Two lead batteries stand one behind the other under a steel strap. Design the soft layer between strap and batteries that stops them rattling on rough floors.

Measure from the middle of the strap:
- The strap is 40 mm wide and lies flat, with its underside 6.5 mm above the batteries. Battery height varies, and a block may be 2 mm lower.
- Along the strap each battery covers 138 mm, with 2 mm between them, so together they reach 139 mm each way.
- Tubes that carry the strap begin at 149.5 mm each way.
- The nearest battery terminals are 85 mm to the side.

On a bump each 17.2 kg block may push up with about 340 N. Expect some acid mist. The layer stays on the strap when that is taken off. One per robot: 20 a year.

The gap varies between 6.5 and 8.5 mm, so the pad must press over that whole range. A hard rubber strip could not follow it. Closed-cell EPDM foam can, and it stands acid mist and soaks up no liquid.

At 10 mm thick it is squeezed by 35 % over a block of nominal height, and still by 15 % over one that is 2 mm lower.

It is as wide as the strap, 40 mm, so it can be glued on flush and lifts off with it. The length of 260 mm gives each battery about 129 mm of contact and ends 9 mm short of the outer edges. It also stays 19.5 mm clear of the tubes. An upward push of 340 N spreads over 40 x 129 mm, or 0.07 MPa.

The outline is a plain rectangle with 4 mm corners, laser-cut from sheet without a tool.

The model, in FreeCAD:

```python
"""Battery pad."""

import FreeCAD as App
import Part
from FreeCAD import Vector

STRAP_W = 40
PAD_L, PAD_T = 260, 10  # the strap squeezes the foam by a third, so that a block 2 mm lower is held too

corner_radius = 4

pad = Part.makeBox(STRAP_W, PAD_L, PAD_T, Vector(-STRAP_W / 2, -PAD_L / 2, 0))
upright = [e for e in pad.Edges if abs(e.CenterOfMass.z - PAD_T / 2) < 1e-6]

result = pad.makeFillet(corner_radius, upright)
Part.show(result)
```
